Fixtures of up to 36 kg, work included, are bolted to this turning face of a milling machine's rotary table, which needs slots for 14 mm T-nuts, a diameter of at least 140 mm and a 38.1 mm central bore that runs on into the spindle. Below the working face, a 65 mm spindle ends at 31 mm, with six M6 threads and an 8 mm dowel hole on a 52 mm circle, and a fixed deck lies at 37 mm; the deck has a 67 mm opening for the spindle that chips must not reach, and a flush proximity sensor at 74 mm radius that has to find one home position. The drive turns it without end at up to 80°/s with 136 Nm, in flood coolant, and 300 are made a year.

The face has to locate fixtures accurately and survive T-nuts being pulled against it for years. I turn it from 42CrMo4, mill the slots, harden it, and then grind face, bore and spindle register.

The diameter is 160 mm. The six T-slots are 23.5 mm deep and open at the rim, so chips can be pushed out. A 14 mm thick lip stays above each T-nut.

The six M6 screws sit between the slots, with their heads in 10 mm deep counterbores. A 65 mm register, 5.5 mm deep, centres the platter on the spindle. One 8 mm dowel could carry the drive alone: 136 Nm / 0.026 m = 5.2 kN, or 104 MPa in shear.

At the bottom the rim flares to a 168 mm skirt, which runs 0.5 mm above the deck and sheds chips outward, away from the spindle's opening. A 10 mm recess in the underside, 3 mm deep, gives the sensor its home mark.

The part in build123d (millimetres):

```python
"""Platter."""

from dataclasses import dataclass
from math import cos, radians, sin
from build123d import *

PLATTER_D, PLATTER_H, PLATTER_Z, PILOT, NOSE_H = 160, 36.5, -3, 38.1, 5.5
SKIRT_D, SKIRT_Z = 168, -28                              # sheds chips, 0.5 above the deck
SLOTS, SLOT_W, SLOT_HEAD, SLOT_HEAD_H, SLOT_DEPTH, SLOT_END = 6, 14, 24, 9.5, 23.5, 42   # T-slot 14
BRAKE_Z = -142.5
BEARING_BORE = 65
ROTARY_END = PLATTER_Z - PLATTER_H + NOSE_H - BRAKE_Z
FIT, PIN_FIT = 0.02, 0.01                                # play of a pilot; grip of a pin
JOURNAL = BEARING_BORE + PIN_FIT
Z = Vector(0, 0, 1)
G18, G14, G12 = 9.73, 13.16, 20.96                       # pipe threads G1/8, G1/4, G1/2
PITCH = {3: 0.5, 4: 0.7, 5: 0.8, 6: 1, 8: 1.25, 10: 1.5, G18: 0.907, G14: 1.337, G12: 1.814}
CLEAR = {3: 3.2, 4: 4.5, 5: 5.5, 6: 6.6, 8: 9, 10: 11}


@dataclass
class Holes:
    """Like holes: mouths, the way out of the metal, diameter and depth; thread length, counterbore (d, depth)."""
    at: list
    out: Vector
    d: float
    depth: float
    thread: float = 0
    seat: tuple = ()
    ream: bool = False
    fine: float = 0

    @property
    def pitch(self):
        return self.fine or PITCH[self.d]

    @property
    def drill(self):
        core = self.d - self.pitch if self.thread else self.d
        return core if self.ream else round(core + 0.01, 1) if core < 13 else round(2 * core) / 2

    def places(self, lift=0):
        return [Plane(Vector(p) + self.out * lift, z_dir=self.out).location for p in self.at]

    def through(self, thickness, seat=(), gap=0):
        """The clearance holes of the piece that is screwed on here."""
        return Holes([Vector(p) + self.out * (gap + thickness) for p in self.at], self.out, CLEAR[self.d], thickness, seat=seat)


def polar(r, angle):
    return r * cos(radians(angle)), r * sin(radians(angle))


def circle_of(d, count, z, start=0):
    return [(*polar(d / 2, start + 360 * i / count), z) for i in range(count)]


PLATTER_TAPS = Holes(circle_of(52, SLOTS, ROTARY_END, 30), Z, 6, 15, 11)
PLATTER_HOLES = Holes([(x, y, 0) for x, y, _ in PLATTER_TAPS.at], Z, 6.6, PLATTER_H - NOSE_H, seat=(11, 10))
SPINDLE_DOWEL = Holes([(26, 0, ROTARY_END)], Z, 8, 11.1, ream=True)
PLATTER_DOWEL = Holes([(x, y, NOSE_H - PLATTER_H) for x, y, _ in SPINDLE_DOWEL.at], -Z, 8 + FIT, 5.2, ream=True)
PLATTER_MARK = Holes([(*polar(73.8, 150), -PLATTER_H)], -Z, 10, 3)


def drill(*patterns):
    cutters = []
    for h in patterns:
        tool = Solid.make_cylinder(h.drill / 2, h.depth, Plane((0, 0, 0), z_dir=-Z))
        for d, depth in ([(h.d, h.thread)] if h.thread else []) + ([h.seat] if h.seat else []):
            tool += Solid.make_cylinder(d / 2, depth, Plane((0, 0, 0), z_dir=-Z))
        cutters += [tool.moved(place) for place in h.places()]
    add(cutters, mode=Mode.SUBTRACT)


def steps(start, *lands):
    """The (r, z) corners of a stepped shaft or bore; each land is (diameter, where it ends)."""
    starts = [start] + [end for _, end in lands]
    return [(d / 2, z) for (d, end), begin in zip(lands, starts) for z in (begin, end)]


def turned(outside, inside=None, mode=Mode.ADD):
    inside = inside or [(0, outside[0][1]), (0, outside[-1][1])]
    revolve(Face(Wire.make_polygon([(r, 0, z) for r, z in outside + inside[::-1]])), Axis.Z, mode=mode)


def led_in(profile, c=1):
    """A shaft's profile with a chamfer at each end."""
    (r0, z0), (r1, z1) = profile[0], profile[-1]
    return [(r0 - c, z0), (r0, z0 + c), *profile[1:-1], (r1, z1 - c), (r1 - c, z1)]


PLATTER = (led_in(steps(-PLATTER_H, (SKIRT_D, 1.5 - PLATTER_H)) + steps(SKIRT_Z, (PLATTER_D, 0)), 0.5),
           steps(-PLATTER_H, (JOURNAL + FIT, NOSE_H - PLATTER_H), (PILOT, 0)))

with BuildPart() as p:
    turned(*PLATTER)
    for width, height in ((SLOT_W, SLOT_DEPTH), (SLOT_HEAD, SLOT_HEAD_H)):
        with BuildSketch(Plane.XY.offset(-SLOT_DEPTH)):
            with PolarLocations(SLOT_END + 25, SLOTS):
                SlotCenterToCenter(50, width)
        extrude(amount=height, mode=Mode.SUBTRACT)
    drill(PLATTER_HOLES, PLATTER_MARK, PLATTER_DOWEL)

result = p.part
```
